In each rotor of a toy quadcopter, this part takes the drive from the motor's pinion and turns the propeller above it. 800,000 a year.

Heights are from the top of the upper bearing bush.
- Pinion: nylon, 9 teeth, module 0.3, 20°, profile shift +0.4; axis 6.15 away; face from -0.1 to 2.3.
- Output: up to 12,000 rpm from 43,000.
- Steel shaft: 1.45 ground, then a 1.3 blank knurled to 1.4 over its last 3.7; ends at 5.2. The part is pressed on from above and sets the end play, 0.2 above the bush at mid-travel and 0.2 either way.
- Propeller: slides on from above, its hub reaching from 4.8 to a seat at 11.2. A 1.4 x 4 thread-forming screw holds it through a 0.9 web.
- Torque 1.5 mN m; 5.7 mN m for 0.2 s if blocked. Lift 0.16 N.
- A cover leaves a 7.6 opening round the axis above the teeth.
- The shaft must be removable for repair.

The axis distance gives 2 x 6.15 / 0.3 - 9 = 32 teeth, a ratio of 3.56. I make the wheel and the propeller's spindle as one acetal moulding, so torque never relies on the press fit. Acetal is slippery against nylon and holds small teeth accurately.

The teeth have a shift of -0.4 to suit the pinion, and are thinned by 0.1 mm for backlash. They are 1.1 mm wide, so they stay on the pinion through all the end play. A blocked rotor loads them with 5.7 / 4.8 = 1.2 N.

The spindle is a D, 3.6 mm across at the top with its flat 1.4 mm from the axis. It widens slightly downward as mould draft. The flat drives the propeller, and the screw only holds it down, in a 1.12 mm pilot 3.65 mm deep.

The shaft bore is 1.41 mm above its lead-in, to centre on the ground steel, then 1.26 mm to grip the knurl. A 0.9 mm hole joins it to the pilot, so a pin can push the shaft out. Five 1.2 mm holes pierce the web.

The model, in CadQuery:

```python
"""Main gear, at mid-travel. The top of the upper bearing bush is at z = 18.7."""

import math
import cadquery as cq

RIB_DRAFT = 0.6
MODULE, PRESSURE_ANGLE, SHIFT, DEDENDUM, BACKLASH = 0.3, 20, 0.4, 1.4, 0.1
GEAR_TEETH = 32
GEAR_Z, GEAR_WIDTH = 18.9, 1.1
GEAR_WINDOWS, GEAR_WINDOW_D, GEAR_WINDOW_R = 5, 1.2, 2.85
SPINDLE_D, SPINDLE_FLAT, SPINDLE_TOP = 3.6, 1.4, 29.9
BUSH_BORE = 1.5
BUSH_PLAY = 0.05
SHAFT_D = BUSH_BORE - BUSH_PLAY
SHAFT_LENGTH = 16
SHAFT_Z = 7.9
KNURL_D, KNURL_LENGTH, KNURL_STEP = 1.3, 3.7, 0.3  # the crests rise to 1.4, and pass the bushes with 0.1 to spare
KNOCK_OUT_D = 0.9  # a pin through the spindle pushes the shaft out, to change a gear or a motor
PRESS = 0.04  # interference on the diameter, on the ground shank and on the knurl's blank
LEAD_IN = 0.3
HUB_WEB = 0.9
SCREW_LENGTH = 4
PILOT_D = 1.12
TIP_ROOM = 0.55


def slope(degrees):
    return math.tan(math.radians(degrees))


def level(z):
    return cq.Workplane("XY", origin=(0, 0, z))


def gear_outline(z, teeth, shift, addendum, thinning):
    """Involute teeth, the first on +x."""
    pitch, angle = MODULE * teeth / 2, math.radians(PRESSURE_ANGLE)
    base, root, tip = pitch * math.cos(angle), pitch + MODULE * (shift - DEDENDUM), pitch + MODULE * (shift + addendum)
    half = (MODULE * (math.pi / 2 + 2 * shift * math.tan(angle)) - thinning) / (2 * pitch) + math.tan(angle) - angle

    def point(r, tooth, side):
        roll = math.acos(min(base / r, 1))
        a = 2 * math.pi * tooth / teeth + side * (half - math.tan(roll) + roll)
        return r * math.cos(a), r * math.sin(a)

    radii = [base + (tip - base) * f for f in (0, 0.15, 0.5, 1)]
    outline = level(z).moveTo(*point(root, -1, 1))
    for k in range(teeth):
        outline = (
            outline.lineTo(*point(root, k, -1))
            .lineTo(*point(base, k, -1))
            .spline([point(r, k, -1) for r in radii[1:]], includeCurrent=True)
            .lineTo(*point(tip, k, 1))
            .spline([point(r, k, 1) for r in radii[-2::-1]], includeCurrent=True)
            .lineTo(*point(root, k, 1))
        )
    return outline.close()


def spindle_outline(z):
    """The D of the gear's spindle, which drives the propeller; it widens downward by its draft."""
    play = 2 * (SPINDLE_TOP - z) * slope(RIB_DRAFT)
    r, flat = (SPINDLE_D + play) / 2, SPINDLE_FLAT + play / 2
    y = math.sqrt(r**2 - flat**2)
    return level(z).moveTo(flat, -y).lineTo(flat, y).threePointArc((-r, 0), (flat, -y)).close()


wheel = gear_outline(GEAR_Z, GEAR_TEETH, -SHIFT, 1, BACKLASH).extrude(GEAR_WIDTH)
windows = (
    level(GEAR_Z)
    .polarArray(GEAR_WINDOW_R, 0, 360, GEAR_WINDOWS)
    .circle(GEAR_WINDOW_D / 2)
    .extrude(GEAR_WIDTH)
)
spindle = (
    spindle_outline(GEAR_Z + GEAR_WIDTH)
    .extrude(SPINDLE_TOP - GEAR_Z - GEAR_WIDTH, taper=RIB_DRAFT)
    .faces(">Z")
    .edges()
    .chamfer(0.2)
)
pilot = level(SPINDLE_TOP).circle(PILOT_D / 2).extrude(-(SCREW_LENGTH - HUB_WEB + TIP_ROOM))

# the bore centres on the ground shank, grips the knurl, and stops on the shaft's point
r, grip, end = (SHAFT_D - PRESS) / 2, (KNURL_D - PRESS) / 2, SHAFT_Z + SHAFT_LENGTH
bore = (
    cq.Workplane("XZ")
    .polyline([
        (0, GEAR_Z), (r + 0.15, GEAR_Z), (r, GEAR_Z + LEAD_IN), (r, end - KNURL_LENGTH - KNURL_STEP), (grip, end - KNURL_LENGTH), (grip, end - LEAD_IN),
        (grip - 0.13, end), (KNOCK_OUT_D / 2, end), (KNOCK_OUT_D / 2, SPINDLE_TOP), (0, SPINDLE_TOP)])
    .close()
    .revolve(360, (0, 0, 0), (0, 1, 0))
)

result = wheel.cut(windows).union(spindle).cut(pilot).cut(bore)
```
